Before first start, an installer pours water into the pump through a port in its iron head, then closes the port with this part. Measured inward from a flat seat 29 mm in diameter, the port has a smooth mouth 21.5 mm in diameter and 3.4 mm deep, then an ISO 228 G1/2 thread down to 18 mm. The closure must seal water at 90 °C and 16 bar, 24 bar on test, and come out again with an ordinary spanner after years in place; yearly need is 6,000.

On test the water pushes outward with 2.4 × π/4 × 21.5² = 870 N, which a G1/2 thread carries easily. The harder demand is that the plug seals and still comes undone years later. Stainless 304 does not rust, but the port's iron thread lies on the wet side of the seal and can rust tight round the plug, so the plug's thread gets silicone grease before it goes in. Hexagon bar lets one turning operation make everything but the flats.

The seal is an O-ring of 2.5 mm cord, not the thread. It lies in a neck 17.5 mm in diameter and 3.4 mm long, directly under the head. In the 21.5 mm mouth it is squeezed to 2 mm, or 20%. The head closes the groove and stops on the seat, so the squeeze does not depend on how hard the installer pulls.

The shank is 14 mm long and ends 4 mm before the port's thread does. The hexagon is 24 mm across flats and 8 mm high. Its corners measure 27.7 mm, inside the 29 mm seat.

The part in build123d (millimetres):

```python
"""Filling plug."""

import math
from build123d import *

G_HALF = 20.96
PLUG_AF = 24
PLUG_HEAD = 8
PLUG_L = 14
PLUG_NECK_D = 17.5
PLUG_NECK_L = 3.4
UP = (Align.CENTER, Align.CENTER, Align.MIN)
CUT = Mode.SUBTRACT


def outline(*corners, plane=Plane.XZ):
    """A closed outline through corners (u, v), or (u, v, radius) where it is rounded."""
    with BuildSketch(plane) as sketch:
        Polygon(*[corner[:2] for corner in corners], align=None)
        for u, v, *radius in corners:
            if radius:
                fillet(sketch.vertices().sort_by_distance((u, v, 0))[0], radius[0])
    return sketch.sketch


def hexagon_bevel(across_flats, z, way):
    """The 30 degree chamfer of a hexagon's corners, from its face at z; way is 1 if the hexagon lies above that face."""
    flat, corner = across_flats / 2 - 0.1, across_flats * 0.6
    return [(flat, z), (corner, z + way * (corner - flat) * math.tan(math.radians(30)))]


def hexagon(across_flats, height):
    """A hexagon on z = 0 with its corners chamfered at both ends."""
    with BuildPart() as head:
        with BuildSketch():
            RegularPolygon(across_flats / 2, 6, major_radius=False)
        extrude(amount=height)
        revolve(outline((0, 0), *hexagon_bevel(across_flats, 0, 1), *hexagon_bevel(across_flats, height, -1)[::-1], (0, height)), Axis.Z, mode=Mode.INTERSECT)
    return head.part


def tube(outer, bore, length, edge=0.0):
    with BuildPart() as ring:
        Cylinder(outer / 2, length, align=UP)
        Cylinder(bore / 2, length, align=UP, mode=CUT)
        if edge:
            chamfer(ring.edges().filter_by(GeomType.CIRCLE), edge)
    return ring.part


PLUG_SHANK = [(G_HALF / 2 - 1.2, -PLUG_L), (G_HALF / 2, 1.2 - PLUG_L), (G_HALF / 2, 0)]

with BuildPart() as plug:
    revolve(outline((0, -PLUG_L), *PLUG_SHANK, (0, 0)), Axis.Z)
    with Locations((0, 0, -PLUG_NECK_L)):
        add(tube(PLUG_AF, PLUG_NECK_D, PLUG_NECK_L), mode=CUT)
    add(hexagon(PLUG_AF, PLUG_HEAD))

result = plug.part
```
